Between the two stacked circuit boards of a quadcopter, this part draws about 9 W from the lower board's transistors through a soft pad and gives it to a slipstream of some 5 m/s that runs fore and aft. Four M3 screws on a 30.5 mm square pass through it, and silicone grommets with 5 mm end faces clamp it there from both sides; the upper board rides 2 mm above those clamping faces, with coils under its middle and plugs under its rear edge 8 mm either side of centre, while tall components of the lower board rise in the middle at front and rear, within 12 mm of width and from 11.25 mm off the centre outward. Motor leads are soldered to the lower board along both sides, 20.3 mm from its centre line. It flies outdoors, should weigh little, and 400 are needed a year.

Aluminium 6061-T6 conducts well and is light. Routed from plate and anodised, it needs no tooling.

The plan is 36.5 mm square, with a 12 x 7 mm notch at each end for the tall components. The base is 1.5 mm thick. Fourteen grooves, 1.6 mm wide at 2.5 mm pitch, run with the air and leave fins 1.5 mm high. Their sides add about 9 cm² to a plate of 11.6 cm².

Only the four corners keep the full 3.5 mm. These bosses, 5.75 mm square, carry the grommets' end faces. The fins stop 0.5 mm lower, so the coils have 2.5 mm under the board. At both ends the space between the bosses is cleared down to the base, which gives the plugs 4 mm. The screw holes are 3.2 mm.

The part in CadQuery (millimetres):

```python
"""Heat sink."""

import cadquery as cq

M3_CLEAR = 3.2
STACK_PITCH = 30.5
BOARD_R = 3
SINK_W, SINK_H, SINK_BASE, SINK_BOSS = 36.5, 3.5, 1.5, 5.75  # the lower board's heat sink, held between the grommets by its corner bosses
SINK_NOTCH, NOTCH_R = (12, 7), 2  # at both ends, round the lower board's socket, capacitors and diode
FIN_H, FIN_PITCH, GROOVE_W, GROOVES = 1.5, 2.5, 1.6, 14  # fore and aft; the fins stay clear of the upper board's coils
SINK_BAY = SINK_W - 2 * SINK_BOSS  # between the bosses
FIN_L = SINK_BAY - 2 * GROOVE_W

notches = (
    cq.Workplane("XY")
    .rarray(1, SINK_W, 1, 2)
    .rect(SINK_NOTCH[0], 2 * SINK_NOTCH[1])
    .extrude(SINK_H)
    .edges("|Z")
    .fillet(NOTCH_R)
)

# down to the fins' tops
fin_tops = (
    cq.Workplane("XY", origin=(0, 0, SINK_BASE + FIN_H))
    .rect(SINK_W, SINK_BAY)
    .extrude(SINK_H)
)

# down to the base: the bays at both ends, and the grooves
bay_plan = (
    cq.Sketch()
    .rect(SINK_BAY, SINK_W)
    .rect(SINK_W, SINK_BAY)
    .rect(SINK_W, FIN_L, mode="s")
    .rarray(FIN_PITCH, 1, GROOVES, 1)
    .rect(GROOVE_W, SINK_BAY)
    .reset()
    .clean()
)
bays = cq.Workplane("XY", origin=(0, 0, SINK_BASE)).placeSketch(bay_plan).extrude(SINK_H)

sink = (
    cq.Workplane("XY")
    .rect(SINK_W, SINK_W)
    .extrude(SINK_H)
    .edges("|Z")
    .fillet(BOARD_R)
    .cut(notches)
    .cut(fin_tops)
    .cut(bays)
    .faces("<Z")
    .workplane(origin=(0, 0, 0))
    .rarray(STACK_PITCH, STACK_PITCH, 2, 2)
    .hole(M3_CLEAR)
)

result = sink
```
